- Upper clamp over the inner ends of a quadcopter's four arms; a floor plate lies below them.
- Datum: frame centre on the arms' upper face, x across, y toward the tail.
- Arms: 11 mm wide, 42° either side of the x axis.
- Clamp screws: M3 from below, 8.5 and 37 mm out along each arm, 1,500 N each. They end in bought press nuts: shank 4.25 mm, 4.5 over the knurl, 1.8 long; flange 6.8 mm, on top.
- Flight boards above: M3 on a 30.5 mm square and M2 on a 20 mm square, both centred.
- Posts 6.3 mm across at (±14.5, −32) and (±14.5, 29.5) must stay clear.
- Motor thrust pushes each arm up against this piece with 56 N at the outer screw.
- 500 a year, at low cost.

The nut shank is 1.8 mm long, so 2 mm sheet takes it without the shank reaching the arm. The sheet is 3K T700 carbon-epoxy, plies 0/90/+45/−45, with at least 40 GPa and 450 MPa in bending. Phenolic laminate would be cheaper, but has only about a fifth of that stiffness and a quarter of that strength. I rout the piece in one set-up, with a 0.4 mm bevel on the upper edge only.

The shape follows the arms: four lobes 11 mm wide, ending 41.5 mm out. That leaves 2.4 mm of sheet between the outer nut seat and the lobe's end, and the whole flange lies on material. Between the lobes at each side the sheet is filled out to x = ±18.5. At front and rear it is cut back to a 6 mm radius, which stays clear of the posts.

Nut seats are drilled 4.2 mm, so the 4.5 mm knurl cuts its own grip. The flange pulls down onto the sheet, and the press fit only has to stop the nut turning. Board holes are 3.2 and 2.2 mm.

The model, in CadQuery:

```python
"""Brace."""

from math import cos, radians, sin, tan
import cadquery as cq

BRACE_T = 2
ARM_ANGLE = 42  # from the cross axis: motors 171 apart across, 154 along
ARM_ANGLES = (ARM_ANGLE, 180 - ARM_ANGLE, 180 + ARM_ANGLE, -ARM_ANGLE)
CLAMP_RADII = (8.5, 37)  # the two screws of each arm
STACK_M3, STACK_M2 = 30.5, 20  # the two standard square patterns of FPV boards
M3_HOLE, M2_HOLE = 3.2, 2.2
PLATE_BEVEL = 0.4
ARM_ROOT_W = 11
BODY_HALF_W = 18.5
LOBE_END, LOBE_R = 41.5, 2
NUT_SEAT_D = 4.2
BRACE_CROTCH_R = 6


def on_arm(along, across=0, angle=ARM_ANGLE):
    """A place given along and across an arm, as (x, y) of the frame."""
    a = radians(angle)
    return along * cos(a) - across * sin(a), along * sin(a) + across * cos(a)


def flip_x(corners):
    return [(-x, y, r) for x, y, r in reversed(corners)]


def flip_y(corners):
    return [(x, -y, r) for x, y, r in reversed(corners)]


def both_sides(half):
    """The whole outline of a half that is symmetric about the Y axis."""
    return half + flip_x([c for c in half if c[0]])


def rounded(corners, thickness):
    """A polygonal plate with each corner rounded to its own radius."""
    plate = cq.Workplane("XY").polyline([c[:2] for c in corners]).close().extrude(thickness)
    for x, y, radius in corners:
        if radius:
            corner = cq.selectors.NearestToPointSelector((x, y, thickness / 2))
            plate = plate.edges("|Z").edges(corner).fillet(radius)
    return plate


def lobe_edge_at(x, side):
    """Where the edge of a rear lobe (side 1: toward the tail, -1: toward the waist) crosses x, as y."""
    return x * tan(radians(ARM_ANGLE)) + side * ARM_ROOT_W / 2 / cos(radians(ARM_ANGLE))


CLAMP_SCREWS = [on_arm(r, 0, a) for a in ARM_ANGLES for r in CLAMP_RADII]
LOBE = [(BODY_HALF_W, lobe_edge_at(BODY_HALF_W, -1), 1.5), (*on_arm(LOBE_END, -ARM_ROOT_W / 2), LOBE_R), (*on_arm(LOBE_END, ARM_ROOT_W / 2), LOBE_R)]


def brace_outline():
    rear = LOBE + [(0, lobe_edge_at(0, 1), BRACE_CROTCH_R)]
    return both_sides(flip_y(rear) + rear)


result = (
    rounded(brace_outline(), BRACE_T)
    .faces(">Z").edges().chamfer(PLATE_BEVEL)
    .faces(">Z").workplane(origin=(0, 0, 0))
    .pushPoints(CLAMP_SCREWS).hole(NUT_SEAT_D)
    .rarray(STACK_M3, STACK_M3, 2, 2).hole(M3_HOLE)
    .rarray(STACK_M2, STACK_M2, 2, 2).hole(M2_HOLE)
)
```
